To lift the travelling carriage, the fitters bolt a hoist's bracket to each end of its two cross girders. Please design the piece that gives the bracket its threads.

The girder is a steel box section, 180 mm high with 8 mm walls. Your piece is welded to its upright face, centred on the height, with its middle 112 mm from the girder's end. From that middle, the bracket has six M10 bolts at 0 and ±72 mm along the girder, and ±34 mm in height. Its foot sits in a raised frame with an opening of 200 × 132 mm and a 12 mm border, which is welded onto your piece.

The whole load is 1,700 kg. Assume that only two of the four brackets carry it, so 8.3 kN pulls up along the face. Between lifts, short screws close the threads against rain. Forty a year.

Threads cut straight into the girder would have 8 mm of wall and would open into the box. A plate on the face gives a full 10 mm, one diameter of an M10, and leaves the girder closed.

The load is mild: 8.3 kN over six bolts is 1.4 kN each. So 10 mm of S355 is enough, and it welds to the girder without trouble.

The outline is 224 × 156 mm, flush with the frame's border all round. It stays 12 mm inside the girder's height at top and bottom, which leaves room for the weld. The blank is laser-cut with square corners, tumbled, and tapped in a jig so that any bracket fits any pad.

The part in CadQuery (millimetres):

```python
"""End pad."""

import cadquery as cq

PAD = (224, 156)
THICK = 10
PAD_SCREWS = [(u, v) for u in (-72, 0, 72) for v in (-34, 34)]  # they shut the threads for a hoist's bracket
M = 10

result = (
    cq.Workplane("XZ")
    .rect(*PAD)
    .extrude(THICK)
    .faces("<Y")
    .workplane()
    .pushPoints(PAD_SCREWS)
    .hole(M)
)
```
